Staff slide the drone's battery into this part from the tail and release it by hand. Datum: floor below frame centre; x aft, y right, z up; mm.

- Battery: 132×76×40, 0.6 kg, from x −23, underside z 86.5. Groove 4×2 in its right side at z 121.5, closed at the rear. Underside recess 30 wide, 10 high, from x 83.4 aft.
- Contact block: 28×10, z 116, inserted from x −31; M3 at y ±19. It goes live 3.5 before home; the battery must be caught by then.
- Frame above: z 139, M3 nuts at x −7/66, y ±30.
- Sensors below: z 80, M3 at x −19/6, y ±25.
- Nose cover: M3 in both sides, x −27, z 94/122.
- Safety socket: 15.6×8.2×16, mouth (52, −53, 97), facing aft.
- Leads: ø3.5 along x at (62, 43.5, 96); ø3 upright at (−17, 43.5, 100).

Hard landing: battery presses down 110 N. 300 yearly.

Features face all six sides, and 300 a year won't pay for a mould with that many slides. So it is printed in PA12 powder, with 2 mm walls.

The battery has 0.5 mm of play and rides on runners beside the walls, which carry the 110 N up to four posts. Ribs at the front cut the side play to 0.2 mm before the contacts meet. A rib at the mouth fits the groove, so a battery turned over won't enter.

The latch is a tongue under the battery, 28 mm wide and 3 mm thick. Its barb has two steps: the taller catches the battery 4.1 mm before home, 0.6 mm before the contacts go live, and the other holds it home. Bending it 3.5 mm strains the root by about 0.8%, which PA12 bears. A stirrup below stops it from being pushed too far.

Screw holes take metal inserts, and the posts metal sleeves. Windows in roof and sides save weight; open clips hold the leads.

The model, in build123d:

```python
"""Battery bay."""

from build123d import *

ARM_Z = 155
M3_INSERT = 4.0
EDGE = 0.3
LIMITER_HOLE = 4.45
CLAMP_H = 14
PLATE_T = 2
LOWER_PLATE_Z = ARM_Z - CLAMP_H - PLATE_T
XT60 = (15.6, 8.2, 16, 7.2)
BATTERY_X = -23
BATTERY_W = 76
BATTERY_H = 40
BATTERY_Z = 86.5
BAY_FRONT, BAY_REAR, BAY_WALL, BAY_PLAY, BAY_FLOOR_Z, BAY_RAIL_Y = -31, 76, 2, 0.5, 81.5, 33.5  # walls and runners
BAY_HALF_W, BAY_TOP = BATTERY_W / 2 + BAY_PLAY + BAY_WALL, BATTERY_Z + BATTERY_H + BAY_PLAY + BAY_WALL
BAY_POSTS, BAY_SCREW_GRIP, BAY_WELL_D = [(x, y) for x in (-7, 66) for y in (-30, 30)], 4, 6.4
LIMITER_HEAD_D, LIMITER_HEAD_T = 7, 1  # the bay's limiters have a head, which bears on the plate round the clinch nut's hole
LATCH_ROOT = 46
LATCH_X = 84
LATCH_END = 106
LATCH_W = 28
LATCH_T = 3
LATCH_BITE = 2
CATCH_STEP, CATCH_BITE = 3.5, 3.5  # a second, taller step of the barb holds a pack that isn't quite home
KEY_Z = BATTERY_Z + 35
KEY_W = 3
KEY_DEPTH = 1.5
KEY_RIB_L = 29
CENTRING_PLAY, CENTRING_L, CENTRING_RAMP, CENTRING_H = 0.2, 14, 14, 5  # ribs that line the pack up before it meets the blades
LATCH_TOP = BATTERY_Z - BAY_PLAY
LATCH_Z = LATCH_TOP - LATCH_T
STIRRUP_X, STIRRUP_END, STIRRUP_T, STIRRUP_GAP = 70, 82, 4.5, 3.7  # the latch's stop
FLOW_LEAD, RANGER_LEAD = (62, BAY_HALF_W + 3, 96), (-17, BAY_HALF_W + 3, 100)  # where clips hold the belly sensors' leads
FLOW_LEAD_D, RANGER_LEAD_D = 3.5, 3
CONTACT_Z = 116
CONTACT_W = 28
CONTACT_H = 10
CONTACT_PITCH = 38
ARMING_X = 52
ARMING_Y = -53
ARMING_Z = 97
CHIN_SCREWS = [(-27, 94), (-27, 122)]
RANGER_X = -19
FLOW_X = 6
DOWN_PITCH = 50
DOWN_Z = 80
UP, DOWN = (Align.CENTER, Align.CENTER, Align.MIN), (Align.CENTER, Align.CENTER, Align.MAX)


def rod(d, start, end):
    way = Vector(end) - Vector(start)
    return Solid.make_cylinder(d / 2, way.length, Plane(start, z_dir=way))


def block(x0, x1, y0, y1, z0, z1):
    return Solid.make_box(x1 - x0, y1 - y0, z1 - z0, Plane((x0, y0, z0)))


DOWN_SCREWS = [(x, s * DOWN_PITCH / 2) for x in (RANGER_X, FLOW_X) for s in (-1, 1)]


def lead_clip(d):
    """An open eye along z that a lead is pushed into from +y."""
    with BuildPart() as part:
        with BuildSketch():
            Circle(d / 2 + 1.4)
            Rectangle(d, d / 2 + 2.4, align=(Align.CENTER, Align.MAX))
            Circle(d / 2 + 0.1, mode=Mode.SUBTRACT)
            Polygon((-0.35 * d, 0), (0.35 * d, 0), (0.45 * d, d), (-0.45 * d, d), align=None, mode=Mode.SUBTRACT)
        extrude(amount=2.5, both=True)
    return part.part


floor, inner, slot = BAY_FLOOR_Z + BAY_WALL, BAY_HALF_W - BAY_WALL, LATCH_W / 2 + 1.5
socket_y, socket_z0, socket_z1 = XT60[0] / 2 + EDGE, ARMING_Z - XT60[1] / 2 - 0.05, ARMING_Z + XT60[1] / 2 + BAY_PLAY
rib, stop, catch = LATCH_ROOT - 3, LATCH_Z - STIRRUP_GAP, LATCH_X + CATCH_STEP
with BuildPart() as part:
    add(block(BAY_FRONT, BAY_REAR, -BAY_HALF_W, BAY_HALF_W, BAY_FLOOR_Z, BAY_TOP))
    fillet(part.edges().filter_by(Axis.X), 3)
    add(block(BATTERY_X, BAY_REAR, -inner, inner, floor, BAY_TOP - BAY_WALL), mode=Mode.SUBTRACT)
    chamfer(part.faces().sort_by(Axis.X)[-1].inner_wires()[0].edges(), 0.6)
    with BuildSketch(Plane.XZ.offset(-inner)):  # runners with a lead-in
        Polygon((BATTERY_X, floor), (BAY_REAR - 1, floor), (BAY_REAR - 6, BATTERY_Z), (BATTERY_X, BATTERY_Z), align=None)
    mirror(extrude(amount=inner - BAY_RAIL_Y), Plane.XZ)
    with BuildSketch(Plane.XY.offset(BATTERY_Z + 2.5)):  # centring ribs
        face, ramp = BATTERY_W / 2 + CENTRING_PLAY, BATTERY_X + CENTRING_L
        Polygon((BATTERY_X, face), (ramp, face), (ramp + CENTRING_RAMP, inner), (BATTERY_X, inner), align=None)
        mirror(about=Plane.XZ)
    extrude(amount=CENTRING_H)
    with BuildSketch(Plane.XY.offset(KEY_Z - KEY_W / 2)):  # the key stands at the mouth
        with Locations((BAY_REAR - 1, inner)):
            Rectangle(KEY_RIB_L, KEY_DEPTH + BAY_PLAY, align=Align.MAX)
    extrude(amount=KEY_W)
    with BuildSketch(Plane.XY.offset(BAY_TOP)):  # the roof is open between the posts
        with Locations((BATTERY_X + 45, 0)):
            RectangleRounded(90, 44, 3)
        with Locations(((BAY_POSTS[0][0] + BAY_POSTS[-1][0]) / 2, 0)):
            RectangleRounded(50, 66, 6)
    extrude(amount=-BAY_WALL, mode=Mode.SUBTRACT)
    with BuildSketch(Plane.XZ):  # side windows
        with Locations((6, BATTERY_Z + BATTERY_H / 2)):
            RectangleRounded(36, 24, 8)
    extrude(amount=BAY_HALF_W, both=True, mode=Mode.SUBTRACT)
    with Locations([(x, y, BAY_TOP) for x, y in BAY_POSTS]):
        Cone(7, 5.5, LOWER_PLATE_Z - BAY_TOP, align=UP)
    with Locations([(x, y, LOWER_PLATE_Z) for x, y in BAY_POSTS]):
        CounterBoreHole(LIMITER_HOLE / 2, (LIMITER_HEAD_D + BAY_PLAY) / 2, LIMITER_HEAD_T, BAY_SCREW_GRIP)
    with Locations([(x, y, LOWER_PLATE_Z - BAY_SCREW_GRIP) for x, y in BAY_POSTS]):  # the screws go in from below, through the floor
        Cylinder(BAY_WELL_D / 2, LOWER_PLATE_Z - BAY_FLOOR_Z, align=DOWN, mode=Mode.SUBTRACT)
    # the latch is a tongue on a cross rib, with a barb and a finger pad; a stirrup under it stops it
    add(block(rib - 14, rib, -inner, inner, floor, LATCH_TOP))
    with BuildSketch(Plane.YZ.offset(STIRRUP_X)):
        half = [(slot + 3, stop - STIRRUP_T), (inner, stop), (inner, floor)]
        Polygon(*half, *[(-y, z) for y, z in reversed(half)], align=None)
    extrude(amount=STIRRUP_END - STIRRUP_X)
    add(block(rib, STIRRUP_END, -slot, slot, stop, LATCH_TOP), mode=Mode.SUBTRACT)
    with BuildSketch(Plane.XZ):
        Polygon((rib, LATCH_Z - 1), (rib + 1, LATCH_Z), (LATCH_END, LATCH_Z), (LATCH_END, LATCH_Z + 1), (LATCH_END - 4, LATCH_TOP), (catch + 10, LATCH_TOP), (catch + 1, BATTERY_Z + CATCH_BITE),
                (catch, BATTERY_Z + CATCH_BITE), (catch, BATTERY_Z + LATCH_BITE), (LATCH_X, BATTERY_Z + LATCH_BITE), (LATCH_X, LATCH_TOP), (rib, LATCH_TOP), align=None)
    extrude(amount=LATCH_W / 2, both=True)
    with Locations([(x, y, DOWN_Z) for x, y in DOWN_SCREWS]):
        Cylinder(M3_INSERT, LATCH_TOP - DOWN_Z, align=UP)
        Cylinder(M3_INSERT / 2, 5, align=UP, mode=Mode.SUBTRACT)
    add(block(BAY_FRONT, BATTERY_X, -CONTACT_W / 2 - EDGE, CONTACT_W / 2 + EDGE, CONTACT_Z - CONTACT_H / 2 - EDGE, CONTACT_Z + CONTACT_H / 2 + EDGE), mode=Mode.SUBTRACT)
    add(block(BAY_FRONT, BATTERY_X, -29, 29, floor + 4, CONTACT_Z - 9), mode=Mode.SUBTRACT)
    for side in (-1, 1):
        add(rod(M3_INSERT, (BAY_FRONT, side * CONTACT_PITCH / 2, CONTACT_Z), (BATTERY_X, side * CONTACT_PITCH / 2, CONTACT_Z)), mode=Mode.SUBTRACT)
        for x, z in CHIN_SCREWS:
            add(rod(M3_INSERT, (x, side * BAY_HALF_W, z), (x, side * (BAY_HALF_W - 7), z)), mode=Mode.SUBTRACT)
    add(block(ARMING_X - XT60[2] + 3, ARMING_X, ARMING_Y - socket_y - 1.6, -BAY_HALF_W, socket_z0 - 1.6, socket_z1 + 1.6))
    add(block(ARMING_X - XT60[2], ARMING_X, ARMING_Y - socket_y, ARMING_Y + socket_y, socket_z0, socket_z1), mode=Mode.SUBTRACT)
    add([Pos(FLOW_LEAD) * Rot(0, 90, 0) * lead_clip(FLOW_LEAD_D), Pos(RANGER_LEAD) * lead_clip(RANGER_LEAD_D)])

result = part.part
```
